Sheet for the stator stack of a brushless speed generator in a servo motor. Twenty sheets make a stack 10 mm high; 60,000 a year.

- Inside it turns a six-pole ring magnet, 40 mm in diameter, at up to 2,000 rpm, so the field alternates at 100 Hz.
- It carries a three-phase winding of 0.4 mm wire, 21 turns a coil. Electronics pick whichever phases are at their peak, so each phase voltage must stay flat for 120 electrical degrees. Ripple may reach 2 %.
- Outside, it is bonded into a 64.1 mm bore. A groove there, 5 mm wide with a round end centred at radius 32 mm, sets its angle.
- Three magnetic sensors sit at the groove's angle and 40° to either side. Each must stand behind the middle of a tooth.

Flat-topped phases need coils that span a full pole and slots that hardly disturb the field. One slot for each pole and phase makes 18, with teeth every 20°. With a tooth on the lug's axis, teeth also fall at 40° to either side, where the sensors are.

The slot mouths are only 0.8 mm wide. The 0.4 mm wire still passes, and the magnet sees an almost closed bore. I estimate 1 % ripple, to be tested.

At 100 Hz, 0.5 mm M400-50A keeps eddy currents low, and 60,000 sheets a year suit a progressive die. Small radii in the slot corners and at the lug's roots help the punches.

The bore is 41 mm, for a 0.5 mm air gap. Teeth are 3.2 mm wide and the yoke behind the slots 5 mm. The outside is 64 mm, and the lug's 2.4 mm radius leaves 0.1 mm between its round and the groove. At the lug's roots, though, radii of 0.25 mm would come within 0.01 mm of the edges where the groove meets the bore, which is too little for a punched stack. They are 0.15 mm, which leaves 0.04 mm.

CAD program (CadQuery, mm):

```python
"""Tacho lamination."""

import math
import cadquery as cq

SHEET = 0.5
POLES = 6
TACHO_D = 64
TACHO_BORE = 41
TACHO_SLOTS = 3 * POLES
TACHO_TOOTH, TACHO_MOUTH, TACHO_NECK, TACHO_SLOT_IN, TACHO_SLOT_OUT = 3.2, 0.8, 21.3, 22, 27
LUG_GROOVE = 5
LUG_PLAY = 0.1
LUG_ROOT_R = 0.15  # clears the edges where the groove meets the bore


def tan(degrees):
    return math.tan(math.radians(degrees))


def mirrored(corners):
    """A closed outline from its corners above the x axis."""
    return corners + [(x, -y) for x, y in reversed(corners)]


def tacho_slot_half(r):
    return r * tan(180 / TACHO_SLOTS) - TACHO_TOOTH / 2 / math.cos(math.pi / TACHO_SLOTS)


TACHO_SLOT = mirrored([(TACHO_BORE / 2 - 1, TACHO_MOUTH / 2), (TACHO_NECK, TACHO_MOUTH / 2),
    (TACHO_SLOT_IN, tacho_slot_half(TACHO_SLOT_IN)), (TACHO_SLOT_OUT, tacho_slot_half(TACHO_SLOT_OUT))])


def tacho_rim():
    """The lug lies on x, behind a tooth."""
    lug = cq.Workplane("XY").center(TACHO_D / 2, 0).circle(LUG_GROOVE / 2 - LUG_PLAY).extrude(SHEET)
    return (
        cq.Workplane("XY")
        .circle(TACHO_D / 2)
        .extrude(SHEET)
        .union(lug)
        .edges("|Z")
        .filter(lambda e: abs(e.Center().y) > 1)
        .fillet(LUG_ROOT_R)
    )


def tacho_slot():
    slot = cq.Workplane("XY").polyline(TACHO_SLOT).close().extrude(SHEET)
    for x, radius in ((TACHO_NECK, 0.3), (TACHO_SLOT_IN, 0.8), (TACHO_SLOT_OUT, 1.5)):
        slot = slot.edges("|Z").filter(lambda e: abs(e.Center().x - x) < 1e-3).fillet(radius)
    return slot.val()


slot = tacho_slot()
slots = (
    cq.Workplane("XY")
    .polarArray(0, 180 / TACHO_SLOTS, 360, TACHO_SLOTS)
    .eachpoint(lambda loc: slot.moved(loc))
)
bore = cq.Workplane("XY").circle(TACHO_BORE / 2).extrude(SHEET)

result = tacho_rim().cut(bore).cut(slots)
```
